Design the right side of the cage that holds and guards a drone's pilot camera; 300 a year. x is forward from the motors' midpoint, y to the right, z up from the ground.

The camera is 19 mm wide and tilts about (x 176.4, z 29.3), from 6° down to 40° up, where this part must stop it. Its flat back is 7 mm behind that axis and its lens reaches 14 mm ahead. A soft insert fills the space from y 9.5 outward and plugs into this part.

An M3 screw comes up through the deck (top at z 12.5, front edge x 161.5) at (157.3, 9.5). A lower deck, z 2.5 to 4.5, reaches x 167. M3 screws, with heads 6 mm wide and 1 mm high, enter cross spacers, ending at y 11.5, at (137.4, 49.5) and (169, 44.1). A 2 mm spine plate lies at y 11.5 to 13.5, back from x 142.5 and up from z 45.8. An antenna rod, 1.8 mm thick, crosses at (162, 18.4). The cover's inner face is at y 17. The nose meets the ground first in a crash.

A crash guard with precise seats on both faces calls for solid metal, so the cheek is milled from 7075 from both sides. Its outline runs ahead of the lens at every tilt.

The inner face lies at y 11.5, against the front spacer; at the rear one the spine plate lies between. The slanted strut from the deck to the spine keeps the full 5 mm and ends at y 16.5, half a millimetre inside the cover. The front screw's boss is 4 mm thick, the rim 2.2 mm and a shallow panel 1.4 mm, which saves mass where little load passes.

A D-shaped window takes the insert's plug and keeps it from turning. Behind it a blunt wedge reaches inward, with two faces that each slope back 23°. The camera's back lands flat on one face at each end of its travel.

A lug 4.5 mm high on the deck takes the M3 thread, which is drilled and tapped from below in a third set-up. A 2 mm recess receives the spine plate, and a 2.5 mm hole passes the antenna rod. The outer edge round the nose is chamfered.

The part in CadQuery (millimetres):

```python
"""Right cheek. In this program y points to the left, so the part lies at negative y."""

import math
import cadquery as cq

BELLY = 2.5  # underside of the lower deck
PLATE_T, ARM_T = 2, 6
ARM_Z = BELLY + PLATE_T
ARM_TOP = ARM_Z + ARM_T
DECK = ARM_TOP + PLATE_T
M3_FREE = 3.2
NOSE_X = 161.5
CHIN_X = 167
CHEEK_SCREW = (157.3, 9.5)
SPINE_IN, SPINE_T = 11.5, 2
CROWN, BACK_SLOPE, NOSE_SLOPE = (107, 58.4), 6, 9.7
SPINE_NOSE = 142.5
TONGUE_Z = 45.8
SPACER_DROP = 3.7
MOUNT_SPACER_XS = (137.4, 169)
CHEEK_LUG, CHEEK_FLOOR, CHEEK_RIM, CHEEK_BOSS, CHEEK_OUT = 6.5, 12.9, 13.7, 15.5, 16.5  # faces, from the middle plane
CHEEK_HEEL, CHEEK_SHIN, LUG_H, WEB_R = 153.7, 163, 4.5, 1.6
CHEEK_CHAMFER = 0.6
CAMERA_AT = (176.4, 29.3)
CAMERA_BACK = -7
INSERT_TILT = 17
TILT_SWING = 23
STOP_HALF, STOP_BACK = 6.5, -12.5  # the lug behind the camera that ends its tilt
DIPOLE_AT = (162, 18.4)
DIPOLE_HOLE = 2.5
HEAD_D = 6


def tan(degrees):
    return math.tan(math.radians(degrees))


def outline(work, corners, closed=True):
    """A wire on the workplane through corners (x, y) or (x, y, radius)."""
    points, ends = [cq.Vector(c[0], c[1]) for c in corners], []
    for k, (p, c) in enumerate(zip(points, corners)):
        if len(c) < 3:
            ends.append((p,))
            continue
        a, b = (points[k - 1] - p).normalized(), (points[(k + 1) % len(points)] - p).normalized()
        r, half = c[2], a.getAngle(b) / 2
        reach = r / math.tan(half)
        ends.append((p + a * reach, p + (a + b).normalized() * (r * (1 / math.sin(half) - 1)), p + b * reach))
    work = work.moveTo(ends[0][-1].x, ends[0][-1].y)
    for this in ends[1:] + (ends[:1] if closed else []):
        work = work.lineTo(this[0].x, this[0].y)
        if len(this) > 1:
            work = work.threePointArc(this[1].toTuple()[:2], this[2].toTuple()[:2])
    return work.close() if closed else work


def mirrored(half):
    """The corners of one side, followed by those of the other."""
    return [*half, *((c[0], -c[1], *c[2:]) for c in reversed(half) if c[1])]


def flank(y):
    """The upright plane y to the right of the middle, facing outward; its sketches are in x and z."""
    return cq.Workplane("XZ", origin=(0, -y, 0))


def camera_flank(y):
    """The same plane, centred on the camera's axis and tilted with it."""
    return flank(y).transformed(rotate=(0, 0, INSERT_TILT), offset=(*CAMERA_AT, 0))


def slab(corners, start, end):
    """The outline through corners, filled from one flank to another."""
    return outline(flank(start), corners).extrude(end - start)


def spine_top(x):
    return CROWN[1] - abs(x - CROWN[0]) * tan(BACK_SLOPE if x < CROWN[0] else NOSE_SLOPE)


def top(x):
    return x, spine_top(x)


def spacer_at(x):
    return x, spine_top(x) - SPACER_DROP


CHEEK_NOSE = [(189.5, spine_top(189.5), 2), (197.7, 24.3, 3), (169.6, BELLY, 1)]

knee, ankle, brow = (140, 39.5), (CHEEK_SHIN, 13.3), top(148.5)
rear, front = (spacer_at(x) for x in MOUNT_SPACER_XS)
apex = CAMERA_BACK / math.cos(math.radians(TILT_SWING))


def between(p, z):
    return knee[0] + 0.5 + (p[0] - knee[0]) * (z - knee[1]) / (p[1] - knee[1]), z


cheek = slab(
    [top(118.7), *CHEEK_NOSE, (CHIN_X + 0.7, BELLY), (CHIN_X + 0.7, ARM_Z + 0.5, 1.5),
     (CHEEK_SHIN, ARM_Z + 0.5), (CHEEK_SHIN, DECK, 1.5), (CHEEK_HEEL, DECK)],
    SPINE_IN, CHEEK_OUT,
)

# the slanted strut stays at full thickness
ahead = [(brow[0], 60), brow, (*knee, WEB_R), ankle, (CHEEK_SHIN, 0), (200, 0), (200, 60)]
cheek = cheek.cut(slab(ahead, CHEEK_BOSS, CHEEK_OUT))

# and a boss round the front screw
boss = slab(
    [top(163.5), (163.5, 60), (175, 60), top(175), (171.3, 41, 1), (165.8, 41, 1)],
    CHEEK_RIM, CHEEK_BOSS,
)
cheek = cheek.cut(slab(ahead, CHEEK_RIM, CHEEK_BOSS).cut(boss))

cheek = cheek.cut(slab(
    [(172, 39.3, WEB_R), (185.3, 38.5, WEB_R), (189.9, 25.8, WEB_R),
     (170, 10.8, WEB_R), (164.7, 19.3, WEB_R), (172, 30.8, WEB_R)],
    CHEEK_FLOOR, CHEEK_RIM,
))

# Round the nose, from the front screw's boss to the chin.
chamfer_line = outline(flank(CHEEK_RIM), [top(178), *CHEEK_NOSE[:-1], CHEEK_NOSE[-1][:2]], closed=False)
cheek = cheek.cut(chamfer_line.offset2D(CHEEK_CHAMFER).extrude(0.05 - CHEEK_CHAMFER, taper=45))

# for the spine's tongue
cheek = cheek.cut(slab(
    [(SPINE_NOSE + 0.3, 60), (SPINE_NOSE + 0.3, TONGUE_Z - 0.3, 2.3), (110, TONGUE_Z - 0.3), (110, 60)],
    SPINE_IN, SPINE_IN + SPINE_T,
))

# foot lug
cheek = cheek.union(slab(
    [(CHEEK_HEEL, DECK), (NOSE_X, DECK), (NOSE_X, DECK + LUG_H), (CHEEK_HEEL, DECK + LUG_H)],
    SPINE_IN, CHEEK_LUG,
))

# the camera's back lands flat on one face of this wedge at each end of its tilt
wedge = mirrored([(apex, 0, 1), (apex - STOP_HALF * tan(TILT_SWING), STOP_HALF, 0.5), (STOP_BACK, STOP_HALF, 1)])
cheek = cheek.union(outline(camera_flank(SPINE_IN), wedge).extrude(CHEEK_LUG - SPINE_IN))

# M3
cheek = cheek.cut(
    cq.Workplane("XY", origin=(CHEEK_SCREW[0], -CHEEK_SCREW[1], DECK)).circle(1.5).extrude(LUG_H)
)

cheek = cheek.cut(slab(
    [(*between(brow, knee[1]), WEB_R), (*between(brow, 45.1), WEB_R), (162, 41.5, WEB_R),
     (164.7, 34.5, WEB_R), (*between(ankle, 34.5), WEB_R)],
    SPINE_IN, CHEEK_OUT,
))

# The D-shaped window of a cheek, about the camera's axis.
window = mirrored([(-6.2, 11, 4), (3.6, 11, 5), (9.2, 0, 13)])
cheek = cheek.cut(outline(camera_flank(SPINE_IN), window).extrude(CHEEK_OUT - SPINE_IN))

cheek = (
    cheek
    .cut(flank(SPINE_IN).pushPoints([rear, front]).circle(M3_FREE / 2).extrude(CHEEK_OUT - SPINE_IN))
    .cut(flank(SPINE_IN).pushPoints([DIPOLE_AT]).circle(DIPOLE_HOLE / 2).extrude(CHEEK_OUT - SPINE_IN))
    .cut(flank(CHEEK_BOSS).pushPoints([rear]).circle(HEAD_D / 2 + 0.2).extrude(CHEEK_OUT - CHEEK_BOSS))
)

result = cheek
```
